- Lies over the electronics of a small quadcopter and offers a place for an older video transmitter.
- Datum: aircraft centre, x forward, y left.
- Rests on three posts, M2: (31.5, ±10) and (−41.5, 0). A second plate is clamped on top by the same screws.
- Transmitter: up to 5 g, 16 mm square M2 pattern, centred at x 2.6. It pulls with up to 0.2 N.
- A 3.5 mm antenna stem passes down at (−36.8, 0).
- An antenna socket at (−9.8, 8.3) must be reached from above with a plug 2.2 mm across.
- The camera, 13.8 mm wide, tilts about x 36.5, 8 mm below the cover. It is set by hand from above.
- 300 a year; low mass and cost.

The load is small, so 1 mm phenolic laminate is enough, routed flat.

The front edge is hollowed to a 7.6 mm radius, back to x 27.4, so that fingers can reach the camera.

Behind the nose the plate keeps about the width that the 16 mm pattern needs. The rear two holes sit in small lobes of their own, 4.2 mm across. Behind them the edge draws in and leaves the antenna socket open, with 0.6 mm beside the plug.

From there it narrows to a 5.6 mm neck towards the tail. With 0.2 N at the transmitter, the neck sees about 1 MPa.

A 3.8 mm hole passes the antenna stem. The cover is red.

CAD program (CadQuery, mm):

```python
"""Cover."""

import math
import cadquery as cq

COVER_T = 1
M2_CLEAR = 2.2
NOSE_X, NOSE_Y, TAIL_X = 31.5, 10, -41.5
POSTS = [(NOSE_X, NOSE_Y), (NOSE_X, -NOSE_Y), (TAIL_X, 0)]
EYELET_X, EYELET_PITCH, EYELET_D = 2.6, 16, 4.2  # 16 mm transmitter pattern
EYELETS = [(EYELET_X + i * EYELET_PITCH / 2, j * EYELET_PITCH / 2) for i in (1, -1) for j in (1, -1)]
COVER_LOBES = [(NOSE_X, NOSE_Y, 3, 30), (19, 7.7, 3, -150), (0, 6.1, 3, 1.5), (*EYELETS[2], EYELET_D / 2, 1.5), (-9.5, 3.6, 3, 55), (TAIL_X + 4, 0.7, 2.6, -30)]
TOP_TAIL = (TAIL_X, 0, 2.8)
COVER_BAY_R = 7.6
ANTENNA_X = -36.8
STEM_HOLE = 3.8


def lobed(lobes):
    """A closed outline that runs anticlockwise round lobes (x, y, radius, bay); bay is the radius of the hollow arc on to the next lobe, negative if it bulges."""
    bays = []
    for (x0, y0, r0, bay), (x1, y1, r1, _) in zip(lobes, lobes[1:] + lobes[:1]):
        a, b = cq.Vector(x0, y0), cq.Vector(x1, y1)
        span, way = (b - a).Length, (b - a).normalized()
        along = ((r0 + bay) ** 2 - (r1 + bay) ** 2 + span**2) / (2 * span)
        centre = a + way * along + cq.Vector(way.y, -way.x) * math.copysign(math.sqrt((r0 + bay) ** 2 - along**2), bay)
        start, end = a + (centre - a) * (r0 / (r0 + bay)), b + (centre - b) * (r1 / (r1 + bay))
        middle = centre + ((start + end) * 0.5 - centre).normalized() * abs(bay)
        bays.append((start, middle, end))
    first = bays[0][0]
    outline = cq.Workplane("XY").moveTo(first.x, first.y)
    for (_, middle, end), (following, _, _) in zip(bays, bays[1:] + bays[:1]):
        outline = outline.threePointArc(middle, end).tangentArcPoint(following, relative=False)
    return outline.close()


def both_sides(left, tail, nose_bay):
    """The lobes of a plate from those of its left side, nose first, and the one on its tail."""
    return left + [(*tail, left[-1][3])] + [(x, -y, r, bay) for (x, y, r, _), bay in zip(left[::-1], [lobe[3] for lobe in left[-2::-1]] + [nose_bay])]


result = (
    lobed(both_sides(COVER_LOBES, TOP_TAIL, COVER_BAY_R))
    .extrude(COVER_T)
    .faces(">Z")
    .workplane(origin=(0, 0, 0))
    .pushPoints(POSTS + EYELETS)
    .hole(M2_CLEAR)
    .pushPoints([(ANTENNA_X, 0)])
    .hole(STEM_HOLE)
)
```
